All supply, signal and air lines of a ceiling-hung picking robot enter through one removable plate on top of its hollow cast base.

Positions count from the plate's centre.
- It lies in a rebate 140.8 × 130.8 mm, 3 mm deep, with 6.4 mm corners. The opening below is 114 × 104 mm.
- Four M4 threads in the rebate, at ±62.5 and ±57.5 mm. Screw heads must not stand above the base.
- It carries six connectors with M16 threads (flange 22 mm, nut 20 mm across flats), one M25 (31 and 29 mm) and one M14 air union (20 and 18 mm). All nuts sit underneath.
- It also needs a place for an M5 earth screw.
- Fitters plug and unplug by hand. Dry hall.
- 400 a year.

Eight connectors and an earth screw have to fit over a 114 × 104 mm opening, with their nuts inside it. I set them on a grid of 38 × 34 mm, with the M25 socket in the middle. Over its corners its nut measures 33.5 mm and an M16 nut 23.1, so at 34 mm they clear each other by 5.7 mm. The outermost nut corner is 49.5 mm from the centre line, inside the opening's 57. The earth screw goes in the gap between four connectors, at 19 and 17 mm.

The plate is 140 × 130 mm of 5052-H32, 3 mm thick, so it lies flush in its rebate with 0.4 mm round it. That thickness also takes the 2.5 mm countersinks of the M4 screws. Everything else is a plain hole, 0.3 mm over its thread, so a laser cuts the part without any tooling, and only the countersinks are cut afterwards.

The part in CadQuery (millimetres):

```python
"""Socket plate."""

import cadquery as cq

CLEAR = {3: 3.4, 4: 4.5, 5: 5.5, 6: 6.6, 8: 9}
PANEL_THREAD = 16
HATCH_T = 3
HATCH_LAND = 13
PANEL = (140, 130)
PANEL_PITCH = (38, 34)


def grid(width, height):
    return [(a * width / 2, b * height / 2) for a, b in ((1, 1), (-1, 1), (-1, -1), (1, -1))]


PANEL_SCREWS = grid(PANEL[0] - HATCH_LAND - 2, PANEL[1] - HATCH_LAND - 2)


def panel_spot(column, row):
    return column * PANEL_PITCH[0], row * PANEL_PITCH[1]


POWER_SPOTS, CAMERA_SPOTS = [panel_spot(1, row) for row in (1, -1, 0)], [panel_spot(-1, row) for row in (-1, 1)]
WRIST_SPOT, SIGNAL_SPOT, AIR_SPOT, STUD_SPOT = panel_spot(0, -1), panel_spot(0, 0), panel_spot(0, 1), panel_spot(0.5, 0.5)
M16_SPOTS = [*POWER_SPOTS, WRIST_SPOT, *CAMERA_SPOTS]
SIGNAL_THREAD = 25
AIR_THREAD = 14

plate = (
    cq.Workplane("XY")
    .box(*PANEL, HATCH_T, centered=(True, True, False))
    .edges("|Z")
    .fillet(6)
    .faces(">Z")
    .workplane(origin=(0, 0, HATCH_T))
    .pushPoints(PANEL_SCREWS)
    .cskHole(CLEAR[4], 2 * 1.12 * 4, 90)  # The seat of an ISO 10642 head
)
for spots, thread in ((M16_SPOTS, PANEL_THREAD), ([SIGNAL_SPOT], SIGNAL_THREAD), ([AIR_SPOT], AIR_THREAD), ([STUD_SPOT], 5)):
    plate = plate.faces(">Z").workplane(origin=(0, 0, HATCH_T)).pushPoints(spots).hole(thread + 0.3)

result = plate
```
